Two of these close a long valve housing, left and right, 240 a year. The housing is a channel of 2 mm sheet, open to the front, 115 mm high and 56.5 mm deep, with an outer radius of 4 mm at its two rear edges; this part is welded against its cut end, where the channel's two front corners are notched by 2 mm each way to clear a bend. A lid of 1.5 mm sheet covers the front and should lie flush with what surrounds it. The lid stops 12.5 mm inboard of this part's outer face, and a manifold that goes in from the front passes 13 mm inboard of it. Hands touch the corner when the lid comes off.

The part has two jobs: to close the channel and to give the lid an edge to meet. One bent sheet does both. I use 1.5 mm DC01, the lid's thickness, so that lid and flange lie in one plane 58 mm ahead of the rear face.

The side is 115 mm high and 58 mm deep. Its two rear corners have 4 mm radii, like the channel's outer bends, so the weld can be ground flush all round.

The front edge is folded inward by 12 mm. That leaves a 0.5 mm seam to the lid and lets the manifold pass with 1 mm to spare; a wider flange would block it. The fold also puts a rounded bend, not a cut edge, at the corner where hands go. The flange's free edge, 115 mm long, is still a cut edge, though, and lies bare beside the opening once the lid is off. Left square it could cut a hand, so it is broken by 0.25 mm on both sides before the part is welded in.

The shape is symmetrical about its middle height, so the same piece turned over serves the other end.

The model, in CadQuery:

```python
"""Head box end. Its front edge is folded in to meet the lid."""

import cadquery as cq

SKIN, SHEET = 1.5, 2
SHEET_BREAK = 0.25  # chamfer on the flange's free edge, which a hand meets
BOX_D = 58
BOX_H = 115
BOX_RETURN = 12

# Bent sheet, with an inner radius of one thickness
bend = 2 * SKIN
end = (
    cq.Workplane("XY")
    .moveTo(-BOX_RETURN, -BOX_D)
    .lineTo(-bend, -BOX_D)
    .tangentArcPoint((0, -BOX_D + bend), relative=False)
    .lineTo(0, 0)
    .lineTo(-SKIN, 0)
    .lineTo(-SKIN, -BOX_D + bend)
    .tangentArcPoint((-bend, -BOX_D + SKIN), relative=False)
    .lineTo(-BOX_RETURN, -BOX_D + SKIN)
    .close()
    .extrude(BOX_H / 2, both=True)
)
end = end.edges("|X and >Y").fillet(2 * SHEET)
end = end.edges("|Z and <X").chamfer(SHEET_BREAK)

result = end
```
